Needed: the low piece that closes a wall bed cabinet between floor and folding front, 1,000 a year. It also ties the two sides together at the bottom.

Heights are from the floor, depths from the cabinet's front face. The sides' inner faces are 1,524 mm apart. Each carries a cam bolt 22 mm up and an 8 mm dowel 46 mm up, both 9 mm deep. The bolts take 15 mm cams centred 34 mm from the sides' inner faces, and the dowels stand out 19 mm. The bed's front hangs above: it is 18 mm thick, flush with the cabinet's face, and its lower edge is 74 mm up. It turns about an axis 330 mm up and 100 mm deep, so its lower edge swings inward as the bed opens. It must never touch this part, and the shut gap should look like the 4 mm round the rest of the front. White gloss, dry room; the only loads are stray kicks.

The shut gap fixes the height at 70 mm. The swing then decides the section. The front's outer lower corner is 275 mm from the axis, and when it has moved 18 mm inward it is only about 68 mm above the floor. A square 18 mm board would be struck by about 2 mm. I bevel the rear top edge by 12 mm, which clears the arc and leaves the visible face at full height.

The board is 18 mm MDF, 1,524 long, sawn, bored and lacquered. Each end has one cam and one dowel: the cam pulls the joint tight and the dowel stops the board turning about the bolt. The 15.2 mm cam bores are 13.5 deep, 34 from the ends and open to the rear, so nothing shows from the room.

The model, in FreeCAD:

```python
"""Plinth. It lies with its bored rear face on z = 0 and its front face on z = -18; y is the height above the floor."""

import FreeCAD as App
import Part
from FreeCAD import Vector

WIDTH = 1560
BOARD = 18
PLINTH_H = 70
PLINTH_BEVEL = 12  # lets the front's lower edge swing in
INSIDE = WIDTH / 2 - BOARD
CAM_D = 15
CAM_PLAY = 0.2
CAM_BORE_DEPTH = 13.5
CAM_REACH = 34
DOWEL_D = 8
EDGE_DEPTH = 19
JOINTS = {"plinth": ((22,), (46,)), "rear rail": ((55,), (23, 87)), "back": ((105, 745), (73, 777))}  # cams, dowels above the lower edge
BOTH = (-1, 1)  # left and right


def edge_joint(board, x, way, cams, dowels):
    """Cam bores, bolt holes and dowel holes at the end of a board that faces along way."""
    inward = Vector(-way, 0, 0)
    holes = []
    for y in cams:
        holes.append(
            Part.makeCylinder(
                (CAM_D + CAM_PLAY) / 2, CAM_BORE_DEPTH, Vector(x - way * CAM_REACH, y, 0), Vector(0, 0, -1)
            )
        )
        holes.append(
            Part.makeCylinder(DOWEL_D / 2, CAM_REACH - DOWEL_D / 2, Vector(x, y, -BOARD / 2), inward)
        )
    for y in dowels:
        holes.append(Part.makeCylinder(DOWEL_D / 2, EDGE_DEPTH, Vector(x, y, -BOARD / 2), inward))
    for hole in holes:
        board = board.cut(hole)
    return board


kind = "plinth"
height = PLINTH_H
bevel = PLINTH_BEVEL

profile = Part.makePolygon([
    Vector(-INSIDE, 0, -BOARD),
    Vector(-INSIDE, height, -BOARD),
    Vector(-INSIDE, height, -bevel),
    Vector(-INSIDE, height - bevel, 0),
    Vector(-INSIDE, 0, 0),
    Vector(-INSIDE, 0, -BOARD),
])
board = Part.Face(profile).extrude(Vector(2 * INSIDE, 0, 0))
for s in BOTH:
    board = edge_joint(board, s * INSIDE, s, *JOINTS[kind])

result = board
Part.show(result)
```
